- Flexible body of a brush that turns flat over the floor and flicks dirt from skirting boards toward a robot's mouth.
- Datum: the floor on the brush's axis; heights upward.
- It holds a rigid drive hub: a hexagonal plate 11.6 mm across corners, from 3.3 to 5.4 high, with a 9.4 mm neck above.
- It holds three bristle tufts, 120 degrees apart. Their flat roots, 3.6 x 1.2 mm, start at radius 35 and lie 5.1 high; the bristles reach radius 80.
- The robot's underside over the brush is 9 mm high. Hair must not wander in to the shaft.
- It turns at 160 rpm; a stall gives 0.1 N m. It strikes chair legs and cables and must give way.
- Two per robot, 120,000 a year.

Chair legs would snap stiff arms, so the body is TPU, moulded in one shot over the hub and the roots of the tufts. The hexagon passes the torque by shape and doesn't rely on adhesion.

Along the axis, a plain hexagon would rely on it: its sides are straight and both its faces lie bare, so once the bond let go, a cable could pull the body down off the hub. The hub's designer is therefore asked for a hexagonal flange round the plate, 13.6 mm across corners and from 4.1 to 4.8 high, and the body's hole has a groove to match. At least 0.5 mm of TPU lies above and below the flange, which locks the two by shape.

Three arms run out to radius 43, 3 mm thick and tapering from 7.2 to 5.6 mm wide. Each encloses 8 mm of its tuft's root, with 0.9 mm of TPU above and below.

If one tuft catches at its tip, the stall force is 0.1 / 0.080 = 1.25 N. Where the arm leaves the hub, at radius 16, that bends it with 80 N mm. On a section of 6.8 x 3 mm this is about 3.5 MPa, which TPU takes and springs back from.

The middle is a shallow dish, open upward. Its rim at radius 16 rises to 8.7 mm, 0.3 mm under the robot, and keeps most hair from the shaft. The lowest point stays 3.3 mm above the floor.

The part in FreeCAD (millimetres):

```python
"""Side brush."""

from math import cos, radians, sin

import FreeCAD as App
import Part
from FreeCAD import Vector

BELLY = 10
BRUSH_ARM = 43
BRUSH_Z = 5.1


def polar(r, angle, centre=(0, 0)):
    return centre[0] + r * cos(radians(angle)), centre[1] + r * sin(radians(angle))


def outline(*corners):
    """A polygon."""
    points = [Vector(x, y, 0) for x, y in corners]
    return Part.Face(Part.makePolygon(points + points[:1]))


def prism(face, a, b):
    return face.translated(Vector(0, 0, a)).extrude(Vector(0, 0, b - a))


def spun(*profile):
    """A profile of (radius, z) turned about an upright axis."""
    points = [Vector(-r, 0, z) for r, z in profile]
    face = Part.Face(Part.makePolygon(points + points[:1]))
    return face.revolve(Vector(0, 0, 0), Vector(0, 0, 1), 360)


def around(shape):
    return [shape.rotated(Vector(0, 0, 0), Vector(0, 0, 1), angle) for angle in (0, 120, 240)]


def brush_dish():
    return spun((0, BRUSH_Z + 0.3), (6.2, BRUSH_Z + 0.3), (10.5, BRUSH_Z + 1.3), (13.7, BELLY - 1.3), (13.7, BELLY), (0, BELLY))


def hub_key(grow=0):
    return outline(*(polar(5.8 + grow, angle) for angle in range(0, 360, 60)))


def tuft_root(reach=0):
    return Part.makeBox(8 + reach, 3.6, 1.2, Vector(BRUSH_ARM - 8, -1.8, BRUSH_Z - 0.6))


low, top = BRUSH_Z - 1.5, BELLY - 1.3
brush = spun((0, low - 0.3), (6, low - 0.3), (12, low + 1.4), (15.8, low + 3), (16, top), (0, top))
arm = prism(outline((8, -3.6), (BRUSH_ARM, -2.8), (BRUSH_ARM, 2.8), (8, 3.6)), low, BRUSH_Z + 1.5)
brush = brush.multiFuse(around(arm)).removeSplitter()
brush = brush.cut(brush_dish())
brush = brush.cut(prism(hub_key(), low - 1, top))
brush = brush.cut(prism(hub_key(1), BRUSH_Z - 1, BRUSH_Z - 0.3))  # groove round the hub's flange, which holds the body along the axis
brush = brush.cut(around(tuft_root()))

result = brush.removeSplitter()
Part.show(result)
```
